We need a threaded boss for the centre of both domed ends of an upright air tank. Each takes a bought taper bush, R1 1/4, whose thread is 17 mm long. With the bush out, a 30 mm inspection lamp must pass.

The dome has a 400 mm outside radius and a 4 mm wall, with a 50.6 mm hole on the axis. Access for welding is from outside and inside, as the ends are still loose at that stage.

Pressure is 11 bar, 16.5 on test. The lower boss is the tank's lowest point, so water must run into it without a rim in the way. Note that the shop can't tap threads above 1 inch. Make 6,000 a year, one design for top and bottom.

A G1 1/4 port leaves about 39 mm of bore, enough for the lamp. It is too large for the shop's taps, so the thread is screw-cut on the lathe while the boss is turned from S235 tube. That means it must survive the welding that follows.

Two things protect it. The boss is 54 mm across, which leaves 6 mm of wall round the 41.9 mm thread where it stands outside the dome. And it stands 17 mm off the dome, so the taper bush grips at the mouth, away from the weld's shrinkage.

A 50 mm spigot locates it in the hole with 0.3 mm a side. The spigot is 4 mm long, the same as the wall, and so ends flush inside. A weld run there closes the gap round it. Its bead stands proud, so it must be ground flush while the end is still loose; then water has no step to climb. The weld outside carries the load. Thread length is 21 mm, longer than the bush's 17.

The part in build123d (millimetres):

```python
"""Crown socket."""

from collections import namedtuple
from build123d import *

UP = (Align.CENTER, Align.CENTER, Align.MIN)
DOWN = (Align.CENTER, Align.CENTER, Align.MAX)
PipeThread = namedtuple("PipeThread", "d pitch")
G1_1_4 = PipeThread(41.91, 2.309)
HEAD_WALL = 4  # of the dome
Socket = namedtuple("Socket", "d height spigot_d spigot thread")
CROWN_SOCKET = Socket(d=54, height=17, spigot_d=50, spigot=HEAD_WALL, thread=G1_1_4)  # also a sight hole
EDGE = 0.3


def make_socket(d, height, spigot_d, spigot, thread):
    """The shoulder that sits on the wall lies at z = 0."""
    with BuildPart() as socket:
        Cylinder(d / 2, height, align=UP)
        Cylinder(spigot_d / 2, spigot, align=DOWN)
        chamfer(socket.edges().sort_by(Axis.Z)[-1], EDGE)
        with Locations((0, 0, height)):
            CounterSinkHole(thread.d / 2, thread.d / 2 + EDGE, counter_sink_angle=90)
    return socket.part


result = make_socket(*CROWN_SOCKET)
```
